In each ROV thruster this part joins the motor to the propeller's shaft. Distances are from the motor's mounting face, along the shaft.
- Motor shaft: 4 mm, ending at 11 mm, with a flat 0.5 mm deep from 4 mm on.
- Propeller shaft: 5 mm, from 11.5 mm on, with a flat 0.5 mm deep and 5 mm long at its start.
- A ball bearing's face lies at 18 mm. Its inner ring is 8.5 mm across; the outer ring stands still.
- Two motor screws sit 8 mm off the axis, with heads 5.7 mm across that end at 6.2 mm.
- The surrounding bore is 11 mm. A 6 mm slot in its wall gives access for a key.
- Two pilots, each with 0.04 mm of play, keep the motor's shaft in line with the propeller's.
- Torque: 0.13 N m, 0.2 at peak, both ways, at up to 4,000 rpm.
- In reverse, up to 25 N of thrust passes through this part into the inner ring.
- The motor must come off again. The space is dry; 400 a year.

The two shafts end only 0.5 mm apart and need a joint that a key can undo through the slot. A rigid sleeve with one M3 set screw on each flat does that, at 9 and 14.2 mm.

Both bores, 4 and 5 mm, are cut in one chucking, so they share an axis. Free-cutting brass turns and taps cleanly.

The body is 10 mm across. An M3 x 3 screw on the larger shaft's flat then ends flush, and 0.5 mm is left to the bore round it.

Both ends are turned down to 7.5 mm. At the motor the neck clears the screw heads, and the full diameter begins 0.5 mm beyond them. At the other end the neck touches only the bearing's 8.5 mm inner ring, into which it passes the reverse thrust. Overall the coupling is 13 mm long, from 5 mm off the motor's face to the bearing.

The part in CadQuery (millimetres):

```python
"""Coupling. z runs along the shaft toward the propeller; the motor's mounting face is z = MOUNT_Z, not 0."""

import cadquery as cq

MOUNT_Z = 32
MOTOR_SHAFT_D = 4
MOTOR_SHAFT_L = 11
SHAFT_D = 5
BEARING_Z = (50, 60)
COUPLING_D, COUPLING_Z, COUPLING_NECK_D, COUPLING_NECK_L, SET_SCREW_Z = 10, 37, 7.5, 1.7, (41, 46.2)
COUPLING_STEP = MOUNT_Z + MOTOR_SHAFT_L + 0.2

body = (
    cq.Workplane("XY", origin=(0, 0, COUPLING_Z + COUPLING_NECK_L))
    .circle(COUPLING_D / 2)
    .extrude(BEARING_Z[0] - 0.8 - COUPLING_Z - COUPLING_NECK_L)
    .faces(">Z")
    .edges()
    .chamfer(0.3)
)
# clears the motor's screws, and bears on the inner ring only
neck = (
    cq.Workplane("XY", origin=(0, 0, COUPLING_Z))
    .circle(COUPLING_NECK_D / 2)
    .extrude(BEARING_Z[0] - COUPLING_Z)
)
set_screws = (
    cq.Workplane("YZ")
    .pushPoints([(0, z) for z in SET_SCREW_Z])
    .circle(1.5)
    .extrude(COUPLING_D)
)

coupling = (
    body.union(neck)
    .faces(">Z")
    .workplane(origin=(0, 0, BEARING_Z[0]))
    .cboreHole(MOTOR_SHAFT_D, SHAFT_D, BEARING_Z[0] - COUPLING_STEP)
    .faces(">Z")
    .edges(cq.selectors.RadiusNthSelector(0))
    .chamfer(0.3)
    .cut(set_screws)
)

result = coupling
```
